The head of a faucet's pull-out wand is closed by a shell that leaves its lower rear quarter open, so that it can slide over the waterway; this piece fills the gap. Stations run forwards from the head's rear seam, heights from the wand's axis. The head's radius is 19 mm at the seam and 19.7 mm at 71 mm. An outlet neck, 37 mm long and 19.8 mm in radius at its end, leaves the axis downwards at 44 mm, leaning back 26°. The opening covers all that lies below +2 mm and behind the neck's axis. Inside are a 31.8 mm barrel and, in the neck, a cup of 16.7 mm radius. The barrel has a pocket on each side, from 3.9 to 11.1 mm, whose lower edge is at +3 mm. The piece goes on from below, along the neck's axis, and before the shell, which then slides on from the front and has an inside radius of 17.3 mm over the pockets. The piece is gripped by wet hands, and must match the shell's chrome. 60,000 a year.

To match the shell it is moulded in ABS and chrome plated.

The outside continues the head and the rear half of the neck, and the edges stay 0.1 mm back from the opening for plating and fit. The inside of the tube widens forwards at nearly the same rate as the outside, which gives an even 1.6 mm wall. It also lets the core draw along the wand, so the mould needs no slide. The corner where the long edge meets the neck has a radius of about 5 mm.

No screw shows. A rib from 4 to 11 mm wraps round the barrel and ends in a hook on each side. The hooks reach above the axis, spread over the barrel and spring about 0.6 mm into its pockets. Their tips slope, so the cover pushes on from below, along the neck's axis; square to the wand, its neck would run into the cup. It must go on before the shell, which leaves the hooks only about 0.3 mm to spread and so keeps them in their pockets. The gate is at the rear edge, trimmed before plating.

A solid rib would make the wall 3.1 mm thick over a band 7 mm wide, against 1.6 mm beside it, so the outside would sink there and show in the chrome. The rib is therefore hollowed from the front down to the 1.6 mm wall, by the same core that draws along the wand. This leaves a 0.8 mm web at its rear, ribs along the wand, 0.8 mm thick at most and about 5 mm apart, and a 1 mm rib at the very edge under each hook; anything thicker there would sink too.

CAD program (CadQuery, mm):

```python
"""Under cover: z runs forwards from the head's rear seam, x upwards from the wand's axis.

JOINT, NOSE and NECK_AT are counted from a point 200 mm behind the seam.
"""

import math
import cadquery as cq

DRAFT = 0.6
SEAM = 0.3
JOINT = 200
NOSE = 271
JOINT_R = 19
NOSE_R = 19.7
NOSE_LIP = (17.9, 0.9)
COVER_X, COVER_WALL, COVER_CORNER = 2, 1.6, 5
SOCKET_R = 15.9
HOOK_X = 3
CLIP = (4, 11)
CLIP_RIB, CLIP_EDGE = 0.8, 1.05  # the clip's web and ribs, and the rib under each hook
NECK_AT, NECK_L, NECK_LEAN, NECK_R, NECK_TAPER, NECK_BLEND, NECK_BORE = 244, 37, 26, 19.8, 1.2, 1, 16.8
NECK = cq.Location((0, 0, NECK_AT)) * cq.Location((0, 0, 0), (0, 1, 0), 90 - NECK_LEAN) * cq.Location((0, 0, -NECK_L))
HEAD_NECK = cq.Location((0, 0, -JOINT)) * NECK


def tan(angle):
    return math.tan(math.radians(angle))


def turned(*corners):
    """A profile of (radius, height) corners, revolved about z."""
    return cq.Workplane("XZ").polyline(corners).close().revolve(360, (0, 0, 0), (0, 1, 0))


def post(d, z0, z1, draft=0):
    """A pin or a hole, d across at z0, that narrows toward z1 by its draft."""
    return turned((0, z0), (d / 2, z0), (d / 2 - abs(z1 - z0) * tan(draft), z1), (0, z1))


def head_form():
    """The head's outside: a tube and the outlet neck."""
    tube = turned((0, SEAM / 2), (JOINT_R, SEAM / 2), (NOSE_R, NOSE - JOINT), (0, NOSE - JOINT))
    neck = post(2 * NECK_R, 0, NECK_L, NECK_TAPER).val().moved(HEAD_NECK * cq.Location((0, 0, 0), (0, 0, 1), 180))
    return tube.union(neck).edges("%BSPLINE").fillet(NECK_BLEND)


def cover_region(gap):
    """The lower rear quarter of the head, which the under cover takes."""
    along = NECK_AT - JOINT
    return (
        cq.Workplane("XZ")
        .polyline([
            (COVER_X + 0.3, -10),
            (COVER_X - 0.3, along + (COVER_X - 0.3) * tan(NECK_LEAN)),
            (-60, along - 60 * tan(NECK_LEAN)),
            (-60, -10),
        ])
        .close()
        .offset2D(-gap, "intersection")
        .extrude(30, both=True)
        .edges(">Z")
        .fillet(COVER_CORNER - gap)
    )


def head_room(flare=False):
    # The inside of the head: it narrows to the front in the shell, and flares in the cover
    room = post(2 * (JOINT_R - COVER_WALL), 0, NOSE - JOINT + NOSE_LIP[1], -0.55 if flare else 0.55)
    return room.union(post(2 * NECK_BORE, -1, NECK_L - 4).val().moved(HEAD_NECK))


# clip round the barrel, with a hook at each end; hollowed from the front between thin ribs, so that the outside doesn't sink
ribs = cq.Workplane("XY", origin=(0, 0, CLIP[0])).polarArray(17, 100, 160, 11).rect(4, CLIP_RIB).extrude(CLIP[1], taper=DRAFT)
edge_ribs = cq.Workplane("XY", origin=(0, 0, CLIP[0])).center(COVER_X - CLIP_EDGE + 12, 0).rect(24, 40).extrude(CLIP[1], taper=DRAFT)  # the cover's edge cuts them to 1 mm
web = CLIP[0] + CLIP_RIB
hollow = turned((15.5, web), (18.5, web), (18.5, CLIP[1] + 1), (15.5, CLIP[1] + 1)).cut(ribs).cut(edge_ribs)
clip = turned((SOCKET_R + 0.05, CLIP[0]), (18, CLIP[0]), (18, CLIP[1]), (SOCKET_R + 0.15, CLIP[1])).cut(hollow)
hook = (
    cq.Workplane("XY", origin=(0, 0, CLIP[0]))
    .polyline([(1, 16.2), (HOOK_X, 15.9), (HOOK_X, 15), (HOOK_X + 1, 15), (HOOK_X + 2.5, 15.6), (HOOK_X + 2.5, 16.2), (1, 17.2)])
    .close()
    .extrude(CLIP[1] - CLIP[0], taper=DRAFT)
)

cover = (
    head_form()
    .faces("<Z").edges().fillet(0.4)
    .cut(head_room(flare=True))
    .union(clip)
    .intersect(cover_region(0.1))
    .union(hook)
    .union(hook.mirror("XZ"))
)

result = cover
```
